- End rib of a drone's detachable right wing, where it plugs onto the body.
- Datum: the wing's root face (depth outboard), lock pin (y aft), chord plane (z up).
- Skins: 1 mm plastic, chord from y -108 to 162, about 35 thick, glued to this rib above and below.
- Joiner sleeve: carbon, 22 diameter, y 22, z 8, starts at the root face; up to 240 N vertically.
- Wing spar: carbon, 14 diameter, y 62, z 5.5, starts 3 deep.
- Incidence pin: 8 diameter, 36 long, y -72, z 6, standing 14 out; 240 N vertically, 4 mm outside the face.
- Lock pin: M4 stud at y 0, z 12, with a nut behind.
- Harness plug: 31 x 11, y -36, z 8.
- The tubes are fixed to the wing here and nowhere else.
- Inside the wing, 0 to 40 °C. 40 a year.

This rib gathers five fittings within an aerofoil, so I print it as one piece in PA12 powder and bond everything into it but the lock pin, which has its nut.

It is a tray: a 3 mm web at the root face and a rim 1.2 mm thick, 10 deep in all, which gives the skins a glue land above and below. The sleeve passes through a boss the full 10 mm deep, so 240 N on 22 x 10 mm is 1.1 MPa. The spar's socket is blind, and the tube butts on the web.

The incidence pin is loaded outside the face, which tries to lever it out of line. Its boss therefore reaches 24 mm into the wing, with a hole 22 deep. The peak pressure there is about 7 MPa, comfortable for nylon.

Holes are 0.2 mm over their parts for glue. The plug's window has a raised collar, and the lock pin's stud a plain 4.2 mm hole in the web.

The part in CadQuery (millimetres):

```python
"""Right root rib, mirrored from the left one. x = 0 is the middle of the aircraft: the root face lies at x = -118,
and depth runs toward -x. y and z are measured as in the brief."""

import math
import cadquery as cq

WING_WALL = 1.0
NYLON = 1.2
SEAM = 0.16  # bond line between two shells
WING_BOND = 0.12
SLIP = 0.2  # play of a bonded tube or tab
ROOT_X = 118
TIP_X = 1150
ROOT_EDGES, TIP_EDGES = (-108, 162), (38, 208)  # y of the leading and the trailing edge
UPPER = [(0, 0), (0, 0.05), (0.12, 0.115), (0.42, 0.14), (0.72, 0.07), (1, 0)]  # poles of the section, in chords
LOWER = [(0, 0), (0, -0.04), (0.1, -0.045), (0.4, -0.036), (0.72, -0.022), (1, 0)]
JOINER = (22, 8)
SLEEVE_D = 22
SPAR = (62, 5.5)
SPAR_D = 14
PEG = (-72, 6)
PEG_D = 8
PEG_L = 36
PLUG = (31, 11, 10)
PLUG_AT = (-36, 8)
ROOT_WEB = 3
ROOT_RIB_W = 10
LOCK_Z = 12
FAR = 2000


def spanwise(d, at, x0, x1):
    return cq.Workplane("YZ", origin=(x0, *at)).circle(d / 2).extrude(x1 - x0)


def foil_point(poles, t, nose, tail, inset):
    """y and z on one side of an aerofoil, so far under its skin."""
    side = math.copysign(1, poles[1][1])
    net = [(nose + u * (tail - nose), v * (tail - nose)) for u, v in poles]

    def mix(pts):
        n = len(pts) - 1
        return [sum(math.comb(n, i) * t**i * (1 - t) ** (n - i) * p[c] for i, p in enumerate(pts)) for c in (0, 1)]

    y, z = mix(net)
    dy, dz = mix([(b[0] - a[0], b[1] - a[1]) for a, b in zip(net, net[1:])])
    step = side * inset / math.hypot(dy, dz)
    return y + step * dz, z - step * dy


def foil_side(x, poles, nose, tail, inset, upto):
    ts = [k / 16 for k in range(17)]
    points = [cq.Vector(x, *foil_point(poles, t * upto, nose, tail, inset)) for t in ts]
    return cq.Edge.makeSpline(points, parameters=ts)


def foil(x, nose, tail, inset, upto):
    """A whole aerofoil across x; upto ends it short of the trailing edge."""
    top, bottom = (foil_side(x, poles, nose, tail, inset, upto) for poles in (UPPER, LOWER))
    return cq.Wire.assembleEdges([top, cq.Edge.makeLine(top.endPoint(), bottom.endPoint()), bottom])


def wing_edges(x):
    share = (x - ROOT_X) / (TIP_X - ROOT_X)
    return [root + (tip - root) * share for root, tip in zip(ROOT_EDGES, TIP_EDGES)]


RIB_INSET = WING_WALL + WING_BOND - SEAM / 2


def wing_room(x0, x1, more=0.0, upto=0.88):
    """What fits between the wing's skins."""
    sections = [foil(x, *wing_edges(x), RIB_INSET + more, upto) for x in (x0, x1)]
    return cq.Workplane(obj=cq.Solid.makeLoft(sections, True))


def around_plug(more, x0, x1):
    """A plug's section, so much larger each way."""
    return (
        cq.Workplane("YZ", origin=(x0, *PLUG_AT))
        .rect(PLUG[0] + 2 * more, PLUG[1] + 2 * more)
        .extrude(x1 - x0)
    )


inner = ROOT_X + ROOT_WEB

pocket = (
    wing_room(inner, ROOT_X + ROOT_RIB_W + 1, NYLON, 0.82)
    .cut(spanwise(SLEEVE_D + 3.2, JOINER, ROOT_X, FAR))
    .cut(spanwise(SPAR_D + 3.2, SPAR, ROOT_X, FAR))
    .cut(around_plug(1.5, ROOT_X, ROOT_X + 20))
)

left = (
    wing_room(ROOT_X, ROOT_X + ROOT_RIB_W)
    .cut(pocket)
    .union(spanwise(PEG_D + 3.2, PEG, inner, ROOT_X + PEG_L - 12))
    .cut(spanwise(SLEEVE_D + SLIP, JOINER, ROOT_X, FAR))
    .cut(spanwise(SPAR_D + SLIP, SPAR, inner, FAR))
    .cut(around_plug(SLIP / 2, ROOT_X - 20, ROOT_X + 20))
    .cut(spanwise(PEG_D + SLIP, PEG, ROOT_X, ROOT_X + PEG_L - 14))
    .cut(spanwise(4.2, (0, LOCK_Z), ROOT_X, inner))
)

result = left.mirror("YZ")
```
